This part is both frame and circuit of a small indoor two-wheel car; 20,000 are needed a year. Positions are x back from the nose, y from the centreline, in mm.

Wheels of 39 diameter turn at x 45.7, 11.7 below its underside, with rims' inner faces at y ±36.5. Gearboxes stick beneath it at y ±19.5, 18.8 wide. An M5 skid screw passes at (115.5, 0). A 47.5 x 57.4 cell holder centres on x 86.6, with 0.8 pins at (75.3, 26.1) and (97.9, -26.1); a thumb presses there with 30 N.

Soldered parts: floor sensors (8.2, ±10.3), leads 5.5 x 2.54; trimmers (18.4, ±9.6) and (26.9, ±25.2), leads at (1.27, ±2.54), (-1.27, 0) from centre; six-way switch (52.3, 0), pitch 2.54, rows 7.62 apart; power switch (115.5, -9.9), six leads, pitch 2.54, rows 5 apart; motor sockets (109.4, ±31.4), pitch 2.5. Forward lamps' lead pairs, pitch 2.54, stand at x 17.2 and 19.74, y ±26.7.

The board has to carry the car as well as the circuit, so I check bending first. With supports at the axle and the skid, 30 N at x 76.4 gives 516 N mm. On 60 x 1.6 mm of FR4 that is 20 MPa, so the standard 1.6 mm thickness is ample.

The outline is 120 x 70 mm. The tyres rise past the board, and at full width its edge would run 1.5 mm from the rims. From x 13.6 to 76.4 I narrow it to 60 mm, which leaves 6.5 mm and still covers the gearboxes. The edge is routed; the waist's inner corners have a 0.6 mm radius, which a 1.2 mm cutter can reach. The rear corners are rounded to 8 mm, and the nose is bowed.

The skid hole is 5.2 mm for the M5 screw. It leaves only 1.9 mm to the rear edge, a spot to watch if the skid catches. The holder's 0.8 mm pins get 1.2 mm holes, so that they find their way in blind. The other leads get 0.8 to 1.0 mm.

The part in FreeCAD (millimetres):

```python
"""Chassis board."""

import math

import FreeCAD as App
import Part
from FreeCAD import Vector

SIDES = (-1, 1)  # left, right
PITCH = 2.54  # lead grid
BOARD_L, BOARD_W, BOARD_T = 120, 70, 1.6
WAIST_W, DECK_X, DECK_R, ROUTER_R = 60, 76.4, 8, 0.6
NOSE_FLAT = 14
NOSE_BOW, NOSE_END = (2.2, 15), (5.8, 22)
HORN_BOW, HORN_X = (7, 30.3), 13.6
SKID_X = 115.5
SKID_HOLE = 5.2
HOLDER_X = 86.6
LEAD_X = 11.3
LEAD_Y = 26.1
EYE_X, EYE_Y = 10.3, 26.7
RECEIVER_DROP = 6.9
EMITTER_DROP = RECEIVER_DROP + PITCH
FLOOR_X = 8.2
FLOOR_Y = 10.3
FLOOR_SPAN = 5.5
TRIMMERS = ((18.4, -9.6), (18.4, 9.6), (26.9, -25.2), (26.9, 25.2))
MODE_X = 52.3
MODE_WAYS = 6
POWER_Y = -9.9
SOCKET_X, SOCKET_Y, SOCKET_PITCH = 109.4, 31.4, 2.5  # JST XH, side entry
TRIMMER_PINS = [(PITCH / 2, -PITCH), (-PITCH / 2, 0), (PITCH / 2, PITCH)]
WAYS = [(k - (MODE_WAYS - 1) / 2) * PITCH for k in range(MODE_WAYS)]
MODE_PINS = [(1.5 * PITCH, y) for y in WAYS] + [(-1.5 * PITCH, y) for y in reversed(WAYS)]
POWER_PINS = [(x, y) for y in (-2.5, 2.5) for x in (-PITCH, 0, PITCH)]
LED_PINS = [(0, y * PITCH / 2) for y in SIDES]  # cathode, anode
RECEIVER_PINS = LED_PINS[::-1]  # collector, emitter
SOCKET_PINS = [(x * SOCKET_PITCH / 2, 0) for x in SIDES]
SUPPLY_PINS = [(-LEAD_X, LEAD_Y), (LEAD_X, -LEAD_Y)]  # plus, minus
THROUGH_PARTS = {
    **{name: (at, TRIMMER_PINS, 0.8) for name, at in zip(("RV5", "RV8", "RV1", "RV2"), TRIMMERS)},
    "SW1": ((MODE_X, 0), MODE_PINS, 0.8),
    "SW2": ((SKID_X, POWER_Y), POWER_PINS, 0.9),
    **{name: ((FLOOR_X - FLOOR_SPAN / 2, s * FLOOR_Y), LED_PINS, 1.0) for name, s in zip(("D8", "D9"), SIDES)},
    **{name: ((FLOOR_X + FLOOR_SPAN / 2, s * FLOOR_Y), RECEIVER_PINS, 1.0) for name, s in zip(("Q7", "Q8"), SIDES)},
    **{name: ((EYE_X + EMITTER_DROP, s * EYE_Y), LED_PINS, 0.8) for name, s in zip(("D4", "D5"), SIDES)},
    **{name: ((EYE_X + RECEIVER_DROP, s * EYE_Y), RECEIVER_PINS, 0.8) for name, s in zip(("Q5", "Q6"), SIDES)},
    **{name: ((SOCKET_X, s * SOCKET_Y), SOCKET_PINS, 1.0) for name, s in zip(("J2", "J3"), SIDES)},
    "J1": ((HOLDER_X, 0), SUPPLY_PINS, 1.2),
}


def nose_edges():
    """Nose and horn arcs of the +y side, with the router radius in the notch between them."""
    start, bow, notch = Vector(0, NOSE_FLAT / 2, 0), Vector(*NOSE_BOW, 0), Vector(*NOSE_END, 0)
    horn_bow, horn = Vector(*HORN_BOW, 0), Vector(HORN_X, BOARD_W / 2, 0)
    nose_circle = Part.Circle(start, bow, notch)
    horn_circle = Part.Circle(notch, horn_bow, horn)
    c1, c2 = nose_circle.Center, horn_circle.Center
    r1, r2 = nose_circle.Radius + ROUTER_R, horn_circle.Radius + ROUTER_R

    # the router's centre lies outside both arcs, one router radius away
    span = c2 - c1
    dist = span.Length
    along = (r1**2 - r2**2 + dist**2) / (2 * dist)
    across = math.sqrt(r1**2 - along**2)
    u = span * (1 / dist)
    n = Vector(-u.y, u.x, 0)
    centre = min((c1 + u * along + n * (s * across) for s in SIDES), key=lambda p: (p - notch).Length)

    t1 = centre + (c1 - centre) * (ROUTER_R / r1)
    t2 = centre + (c2 - centre) * (ROUTER_R / r2)
    to_notch = notch - centre
    middle = centre + to_notch * (ROUTER_R / to_notch.Length)
    return [
        Part.Arc(start, bow, t1).toShape(),
        Part.Arc(t1, middle, t2).toShape(),
        Part.Arc(t2, horn_bow, horn).toShape(),
    ]


def board_outline():
    corners = [
        Vector(HORN_X, BOARD_W / 2, 0),
        Vector(HORN_X, WAIST_W / 2, 0),
        Vector(DECK_X, WAIST_W / 2, 0),
        Vector(DECK_X, BOARD_W / 2, 0),
        Vector(BOARD_L, BOARD_W / 2, 0),
    ]
    half = nose_edges() + Part.makePolygon(corners).Edges
    other = [e.mirror(Vector(0, 0, 0), Vector(0, 1, 0)).Edges[0] for e in reversed(half)]
    tail = Part.makeLine(Vector(BOARD_L, BOARD_W / 2, 0), Vector(BOARD_L, -BOARD_W / 2, 0))
    nose = Part.makeLine(Vector(0, -NOSE_FLAT / 2, 0), Vector(0, NOSE_FLAT / 2, 0))
    return Part.Face(Part.Wire(half + [tail] + other + [nose]))


def upright_edges(shape, x_min, x_max):
    return [e for e in shape.Edges if e.BoundBox.ZLength > BOARD_T / 2 and x_min < e.CenterOfMass.x < x_max]


board = board_outline().extrude(Vector(0, 0, BOARD_T))
board = board.makeFillet(DECK_R, upright_edges(board, BOARD_L - 1, BOARD_L + 1))
board = board.makeFillet(ROUTER_R, upright_edges(board, HORN_X - 1, DECK_X + 1))

holes = [Part.makeCylinder(SKID_HOLE / 2, BOARD_T + 2, Vector(SKID_X, 0, -1))]
for (x, y), pins, drill in THROUGH_PARTS.values():
    for u, v in pins:
        holes.append(Part.makeCylinder(drill / 2, BOARD_T + 2, Vector(x + u, y + v, -1)))

result = board.cut(holes)
Part.show(result)
```
